Heights are from the bottle's rim, up positive. This piece joins a filter funnel to a GL45 bottle, leads filtrate down and lets air out to a hose of 8 mm bore.

- Bottle: 45 x 4 thread, crests from -2 to -15.5, bore 30; engage 2.5 turns.
- Gasket: 42.8 x 36.6 x 3, squeezed 0.35 on the rim.
- Support disc: 50 across, underside at +19, pegs 3 long outside 43.4 diameter, 1.5 mm drains at radii 5.5 and 13.5. It may sag 0.3. An O-ring 35 x 2 seals beneath.
- Funnel: neck 48.4, four lugs 54.2 across, 34° long, 3 thick, tops sloped 6°, mid-length +28.1 locked. They pull up with 150 N.

Vacuum is 0.91 bar, and the hose end takes 100 N sideways. Air needs a 3.5 mm bore, free of drops. Expect up to 30% ethanol, and steam at 121 °C when dismantled. Make 3,000 a year, cheaply and without adhesive.

One injection moulding avoids glued joints. Polycarbonate is tough and far cheaper than PES, and steaming it dismantled keeps it unloaded.

The disc sits on a hard lip at +19. Outside the lip a groove 2.4 mm wide leaves the O-ring 1.65 mm of height, a squeeze of 0.35 mm. Six ribs 0.3 mm lower catch the sagging disc between its drains.

A cone and spout carry filtrate to -13. The air hole's lower edge is about 20 mm higher, so drops fall clear of it. Its bore tapers from 4.2 to 3.6 mm. The barb's 9 mm crests stretch the hose, and its root sees about 25 MPa at 100 N.

Four tabs with 6° ramps and end stops hold the lugs. Windows below them let straight-pull blades form the ramps, with no side actions. The gasket's recess is 42.2 mm, just inside the thread's crests, so the thread core can unscrew. Twelve flutes give grip.

CAD program (build123d, mm):

```python
"""Adaptor. Z = 0 is its lower edge, 16 mm below the bottle's rim; BOTTLE_H, THREAD_TOP and ADAPTOR_Z count from the bottle's foot."""

from math import radians, tan
from build123d import *

THREAD_D, PITCH = 45, 4
THREAD_R = THREAD_D / 2
TURNS = 2.5
BOTTLE_H = 176
THREAD_TOP = 174
GASKET_T = 3
GASKET_SQUEEZE = 0.35
RECESS_R, RECESS_H = 21.1, 2.2  # grips the gasket; inside the thread's crests of 42.3, so the core unscrews
CORD = 2
RING_SQUEEZE = 0.35
DRAIN_D, DRAIN_RADII = 1.5, (5.5, 13.5)
ADAPTOR_Z, ADAPTOR_R, ADAPTOR_H = 160, 31, 47
LOW_EDGE, TOP_EDGE = 1.8, 0.8
DRAFT = tan(radians(1))
FLUTES, FLUTE_R, FLUTE_DEPTH = 12, 6, 1
BARB_Z, BARB_TIP, RIDGES = 25.5, 48, (35.5, 40.5)
CREST_R, STEM_R, NOSE_R, NOSE_L, RIDGE_ROOT = 4.5, 4.1, 3.4, 2.5, 0.5  # for hose of 8 mm bore
BARB_PLACE = Location((0, 0, BARB_Z), (0, 90, 0))
AIR_R, AIR_TAPER = 2.1, 0.01
WALL = 2.5
CEILING = BOTTLE_H + GASKET_T - GASKET_SQUEEZE - ADAPTOR_Z
DECK = CEILING + WALL
SLEEVE_THREAD = THREAD_TOP - TURNS * PITCH - ADAPTOR_Z
SOCKET_R, WINDOW_R, SKIRT_R, SLEEVE_R, TAB_R = 27.4, 27.9, 28.2, 25, 25.5
PEDESTAL_IN, PEDESTAL_OUT, DISC_Z = 18, 21.5, 35
LIP_R, LIP_W, GLAND_W, GLAND_DROP = 18, 1.5, 2.4, 0.2  # the ring is stretched 3% round the lip, in a groove
SPOUT_R, SPOUT_WALL, SPOUT_TIP, CONE_LOW = 2.5, 1.5, 3, 29.5
RIB_T, CONE_RIBS, RIB_GAP = 1.2, 6, 0.3
SLEEVE_TOP_R = SLEEVE_R + CEILING * DRAFT / 2
LEDGE = DISC_Z - CORD + RING_SQUEEZE
LUGS = 4
LUG_R = 27.1
LUG_T = 3
LEAD_IN = 1
RAMP, RAMP_Z, RAMP_FALL, TAB_ROOT = 6, 43.5, tan(radians(3)), 0.8
TAB_W, STOP_W, TAB_AT = 16, 3, 50  # the load falls on the full wall between two flutes
RAMP_R = (TAB_R + LUG_R) / 2
OUTWARD = (1, 0, 0)


def section(points, plane=Plane.XZ):
    """A face through the corners (r, z); (r, z, R) is a rounded corner."""
    with BuildSketch(plane) as sketch:
        Polygon(*[p[:2] for p in points], align=None)
        for r, z, radius in (p for p in points if len(p) == 3):
            fillet(sketch.vertices().sort_by_distance((r, z, 0))[0], radius)
    return sketch.sketch


def flute():
    """The hollow of one grip flute, drafted both ways from the parting line."""
    low, high, end_r = BARB_Z - ADAPTOR_H, BARB_Z + ADAPTOR_H, FLUTE_R + ADAPTOR_H * DRAFT
    with BuildPart() as hollow:
        revolve(section([(0, low), (end_r, low), (FLUTE_R, BARB_Z), (end_r, high), (0, high)]))
    return hollow.part


def under_ramp(r):
    """The room under a ramp that is centred on +X at z = 0, out to a rounded edge at r."""
    with BuildPart() as room:
        revolve(section([(0, -RAMP_Z), (r + RAMP_Z / 5, -RAMP_Z), (r, (RAMP_R - r) * RAMP_FALL, TAB_ROOT), (0, RAMP_R * RAMP_FALL)]))
    return Rot(RAMP, 0, 0) * room.part


def window(low_r=WINDOW_R, high_r=SOCKET_R):
    """The tapered room under one tab, open downward; its step is the end stop."""
    half, stop_low, top = TAB_W / 2, RAMP_Z - LUG_T, RAMP_Z + 1
    back, flare = -half - STOP_W, 3 * DRAFT * (RAMP_Z - CEILING)
    with BuildPart() as room:
        extrude(section([(back - flare, CEILING), (half + flare, CEILING), (half, top), (-half, top), (-half, stop_low), (back, stop_low)],
                        Plane.YZ), amount=ADAPTOR_R, dir=OUTWARD)
        revolve(section([(SLEEVE_R, 0), (low_r, 0), (high_r, top), (TAB_R, top), (SLEEVE_TOP_R, CEILING)]), mode=Mode.INTERSECT)
    return room.part


def tab():
    """One locking tab with its end stop and lead-ins, before the ramp is cut."""
    half, low, top = TAB_W / 2, RAMP_Z - LUG_T, ADAPTOR_H
    back = -half - STOP_W
    with BuildPart() as block:
        extrude(section([(back, low), (half, low), (half, top - LEAD_IN), (half - LEAD_IN, top), (back + LEAD_IN, top),
                         (back + 0.1, top - LEAD_IN)], Plane.YZ), amount=ADAPTOR_R, dir=OUTWARD)
        revolve(section([(TAB_R, low), (SKIRT_R + 0.5, low), (SKIRT_R + 0.5, top), (TAB_R + 0.7, top), (TAB_R + 0.1, top - LEAD_IN)]),
                mode=Mode.INTERSECT)
    return block.part


def barb():
    """The hose barb: a blended root, two ridges with rounded roots and a tapered nose."""
    first, second = RIDGES
    with BuildPart() as nipple:
        revolve(section([(0, SKIRT_R), (CREST_R + 1, SKIRT_R), (CREST_R + 1, ADAPTOR_R - 1), (CREST_R - 0.1, ADAPTOR_R + 1, 2),
                         (STEM_R, first, RIDGE_ROOT), (CREST_R, first + 0.2), (STEM_R, second, RIDGE_ROOT), (CREST_R, second + 0.2),
                         (CREST_R - 0.2, BARB_TIP - NOSE_L, 3), (NOSE_R, BARB_TIP, 0.4), (0, BARB_TIP)]))
    return BARB_PLACE * nipple.part


def air_bore(end=BARB_TIP):
    """The vacuum passage, from the room under the cone out through the barb."""
    start = PEDESTAL_IN - 1
    start_r, end_r = (AIR_R + (x - BARB_TIP) * AIR_TAPER for x in (start, end))
    with BuildPart() as bore:
        revolve(section([(0, start), (start_r, start), (end_r, end), (0, end)]))
    return BARB_PLACE * bore.part


def rib(points):
    """A radial rib of that outline, drafted away from its root, which is the first corner."""
    root = points[0][1]
    tip = max((z for _, z in points), key=lambda z: abs(z - root))
    half = RIB_T / 2 + abs(tip - root) * DRAFT * 0.6
    with BuildPart() as blade:
        extrude(section(points), amount=RIB_T, both=True)
        extrude(section([(-half, root), (half, root), (RIB_T / 2, tip), (-RIB_T / 2, tip)], Plane.YZ),
                amount=ADAPTOR_R, dir=OUTWARD, mode=Mode.INTERSECT)
    return blade.part


lip_in, spout_out, step = LIP_R - LIP_W, SPOUT_R + SPOUT_WALL, CEILING - RECESS_H
gland_out, gland_top = LIP_R + GLAND_W, DISC_Z - GLAND_DROP
rib_in, rib_out = DRAIN_RADII[0] + DRAIN_D, DRAIN_RADII[1] - DRAIN_D
with BuildPart() as adaptor:
    revolve(section([
        # skirt, barrel and socket
        (SKIRT_R, 0), (ADAPTOR_R - BARB_Z * DRAFT, 0, LOW_EDGE), (ADAPTOR_R, BARB_Z),
        (ADAPTOR_R - (ADAPTOR_H - BARB_Z) * DRAFT, ADAPTOR_H, TOP_EDGE),
        (SOCKET_R + LEAD_IN, ADAPTOR_H), (SOCKET_R, ADAPTOR_H - LEAD_IN), (SOCKET_R - 0.25, DECK, 1.2),
        # pedestal, with the seal ring's groove and the lip that seats the disc
        (PEDESTAL_OUT + 0.15, DECK, 1.2), (PEDESTAL_OUT, gland_top, 0.4), (gland_out, gland_top, 0.2), (gland_out, LEDGE, 0.3),
        (LIP_R, LEDGE, 0.3), (LIP_R, DISC_Z, 0.3), (lip_in, DISC_Z, 0.3),
        # cone and spout
        (lip_in, LEDGE, 0.6), (SPOUT_R + 0.3, CONE_LOW, 2), (SPOUT_R, SPOUT_TIP), (spout_out, SPOUT_TIP),
        (spout_out + 0.3, CONE_LOW - WALL + 0.4, 1), (PEDESTAL_IN - 0.15, LEDGE - WALL + 0.3, 1),
        # gasket recess and GL45 sleeve
        (PEDESTAL_IN, CEILING), (RECESS_R, CEILING), (RECESS_R, step), (THREAD_R, step), (THREAD_R, SLEEVE_THREAD),
        (THREAD_R + 0.3, SLEEVE_THREAD - 0.5), (THREAD_R + 0.4, 0), (SLEEVE_R, 0), (SLEEVE_TOP_R, CEILING), (SKIRT_R - 0.2, CEILING)]))
    with PolarLocations(ADAPTOR_R - FLUTE_DEPTH + FLUTE_R, FLUTES, 180 / FLUTES):
        add(flute(), mode=Mode.SUBTRACT)
    add(barb())
    # bridge that carries the air bore to the pedestal
    half = AIR_R + SPOUT_WALL
    extrude(section([(-half - 0.1, DECK - 1), (half + 0.1, DECK - 1), (half, BARB_Z + half, 3),
                     (-half, BARB_Z + half, 3)], Plane.YZ.offset(PEDESTAL_OUT - 1)),
            amount=SKIRT_R - PEDESTAL_OUT + 1, dir=OUTWARD)
    # ribs that catch the disc under vacuum, between its two rings of drain holes
    with PolarLocations(0, CONE_RIBS):
        add(rib([(rib_in - 0.2, CONE_LOW), (rib_out + 0.2, CONE_LOW + 1.5), (rib_out, DISC_Z - RIB_GAP), (rib_in, DISC_Z - RIB_GAP)]))
    # ribs behind the flutes that tie the sleeve to the skirt
    for side in (1, -1):
        with PolarLocations(0, LUGS, side * 180 / FLUTES):
            add(rib([(SLEEVE_R - 1, CEILING + 1), (SKIRT_R + 0.5, CEILING + 1), (SKIRT_R + 0.5, 0), (SLEEVE_R - 1, 0)]))
    add(air_bore(), mode=Mode.SUBTRACT)
    # twist lock: each ramp blends into the wall
    with PolarLocations(0, LUGS, TAB_AT):
        add(tab())
        add(window() & Pos(0, 0, RAMP_Z) * under_ramp(SOCKET_R), mode=Mode.SUBTRACT)

result = adaptor.part
```
